A folded sheet door, 16 mm deep, hangs on two hidden pins, and each pin is held in a small piece inside the door. Distances run from the inner face of the door's top or bottom flange, toward the door's middle.
- Pin: 6 mm diameter, 40 mm long. In use it stands 17 mm out through the 1.2 mm flange into the cabinet's frame.
- To take the door off, the pin must slide back until it is clear of the frame, and it must lock again when it is out.
- The pin's axis is 9 mm behind the door's outer face and 9 mm from its side edge; the skin is 1.2 mm thick on both.
- The two pins are 474 mm apart. Load: 100 N hung on the door's free edge, 563 mm from the pins.
- 60 pieces a year.

The skins leave 9 - 1.2 = 7.8 mm round the axis. A 12 mm round bar takes 6 mm of it and leaves 1.8 mm to the sheet. It is S235, like the rest of the welded work, sawn to 15 mm.

The bore is 6.1 mm and runs right through, so the pin has room to slide back past the inner end. With the pin out, it still fills the bush's 15 mm. The hanging load pulls sideways with 100 x 563 / 474 = 119 N, which is little over that length.

The bush is short for the sake of the lower pin, which must be drawn up. In use a pin's inner end lies 40 - 17 = 23 mm from the flange. In a bush of 25 mm that is 2 mm deep in the bore, with the outer end in the frame; the upper pin can drop once its screw is slack, but nothing takes hold of the lower one. At 15 mm, 23 - 15 = 8 mm stands past the bush for pliers. The pliers must hold the lower pin before its screw is slackened, or it drops into the frame's hollow tube and is lost.

An M3 set screw locks the pin, 7 mm from the flange, where it bears on the pin in the working position. The wall of 2.95 mm gives it nearly six threads. Welding pulls small bores out of line, so both bushes are reamed in line and tapped once they are in the door.

The part in CadQuery (millimetres):

```python
"""Hinge bush."""

import cadquery as cq

HINGE_BUSH_D, HINGE_BUSH_L, HINGE_BORE, HINGE_SCREW = 12, 15, 6.1, 8  # short, so that pliers can grip the pin's inner end


def make_hinge_bush():
    bush = cq.Workplane("XY").circle(HINGE_BUSH_D / 2).circle(HINGE_BORE / 2).extrude(HINGE_BUSH_L)
    screw_hole = (
        cq.Workplane("XZ", origin=(0, 0, HINGE_BUSH_L - HINGE_SCREW))
        .circle(3 / 2)
        .extrude(-HINGE_BUSH_D)
    )
    return bush.cut(screw_hole)


result = make_hinge_bush()
```
